- Holds a row of M6 bolts that come down through a robot's deck and through the outward flange of its chassis channel. Nobody can reach underneath with a spanner once the deck is on.
- The channel is 3.04 mm mild steel. Its flange is flat underneath from 139 to 165 mm off the robot's centreline; the bolt line is at 150.
- Bolt positions along the robot, from its middle: −313, −267, −230, 60, 127, 173, 222, 272 and 318 mm. The bolts end 6.6 to 6.9 mm below the flange.
- The bolts hold cabinet and arm. At its peak of 333 N m, the arm pulls one bolt line up with 333/0.3 m = 1.1 kN.
- One for each side of the robot, so 240 a year.
- Wet, cold air; the chassis is coated after welding.

Nine bolts need threads that can't turn or drop, in a place no hand reaches. The 3.04 mm flange alone would give an M6 only three turns. One long tapped bar replaces nine loose nuts, and it stiffens the flange as well.

The bar is 6.35 mm S235, laser cut and tapped. At 1 mm pitch that gives six full turns, and both lengths of bolt reach right through it. Mild steel welds to the channel and takes the same coating. Shared over several bolts, the 1.1 kN is small beside their preload.

At 18 mm wide and centred on the bolt line, it runs from 141 to 159 mm. So it clears the flange's bend by 2 mm and leaves a 6 mm ledge outside for the weld. The length of 660 mm puts 9 mm of metal beyond the last hole and 14 mm beyond the first.

The model, in CadQuery:

```python
"""Nut bar. Welded under each flange of the tub, which is the chassis channel, for the bolts of deck and cabinet, which go in from above.
x = 0 is the bolt line, 150 mm off the robot's centreline; y = 0 is the robot's middle; the top face, at z = 6.35, lies against the flange."""

import math
import cadquery as cq

HEAVY = 6.35


def circle_of(pcd, n, start=0, step=None):
    return [(pcd / 2 * math.cos(a), pcd / 2 * math.sin(a)) for a in (math.radians(start + k * (step or 360 / n)) for k in range(n))]


POSTS = [(x, y) for y in (-290, 150, 295) for x in (-150, 150)]
TUB_SCREWS = [(x, y) for y in (-230, 60, 222) for x, _ in POSTS[:2]]
SPACER_SCREWS = circle_of(46, 2, 90)


def shifted(spots, x, y):
    return [(a + x, b + y) for a, b in spots]


SPACER_SPOTS = [p for post in POSTS for p in shifted(SPACER_SCREWS, *post)]

spots = [(0, y) for x, y in TUB_SCREWS + SPACER_SPOTS if x > 0]
bar = (
    cq.Workplane("XY")
    .box(18, 660, HEAVY, centered=(True, True, False))
    .edges("|Z")
    .fillet(2)
    .faces(">Z")
    .workplane(origin=(0, 0, HEAVY))
    .pushPoints(spots)
    .hole(6)
)

result = bar
```
